The two uprights of a toy excavator's column need a crosspiece that keeps them parallel and square while the arm is pulled sideways. Each upright is 2.5 mm thick, with inner faces 25 mm apart, and at this height reaches 7.2 mm before and behind the column's centre line. Each has a slot 2.7 mm high, open to the back and ending 4 mm behind the centre line, and the wood in front of that must stay whole because it carries the boom's bending. The uprights are pushed on from the front and glued to the crosspiece, before being glued to their foot; the quantity is 20,000 a year.

Since the uprights must keep their wood, this piece gives up most of its own. It is a 15 x 37 mm plate of laser-cut 2.5 mm plywood, with two laps 2.7 mm wide, open to the front and running back to 4 mm behind the centre line. A strip 3.5 mm wide is left behind them, and it sits in the uprights' slots.

The laps are centred 27.5 mm apart, to match uprights 25 mm apart inside. The ends stand 3.5 mm outside the uprights, so each has wood beside both faces. The laps leave 0.2 mm of play, so it is the glue in them that keeps the uprights from leaning in or out, and this piece from sliding out to the back. Corners are rounded to 1 mm for the hand.

The model, in CadQuery:

```python
"""Column web."""

import cadquery as cq

T = 2.5  # plywood, all wooden pieces
PLAY = 0.2  # of a tab across its slot, for the sheet's thickness scatters
SLOT = T + PLAY
RUN = 0.25  # side play of one link in the next
SMALL_R = 1
WEB_L = 37
WEB_W = 15
WEB_LAP_X = -4  # the web takes most of the lap, and the column's sides keep their strength
CRADLE_IN = 7
BOOM_IN = CRADLE_IN + T + RUN
OUTER_IN = BOOM_IN + T + RUN  # column, stick and bucket sides

laps = (  # open to the front
    cq.Workplane("XY", origin=(WEB_LAP_X, 0, 0))
    .rarray(1, 2 * OUTER_IN + T, 1, 2)
    .box(WEB_W, SLOT, T, centered=(False, True, False))
)

web = (
    cq.Workplane("XY")
    .box(WEB_W, WEB_L, T, centered=(True, True, False))
    .edges("|Z")
    .fillet(SMALL_R)
    .cut(laps)
)

result = web
```
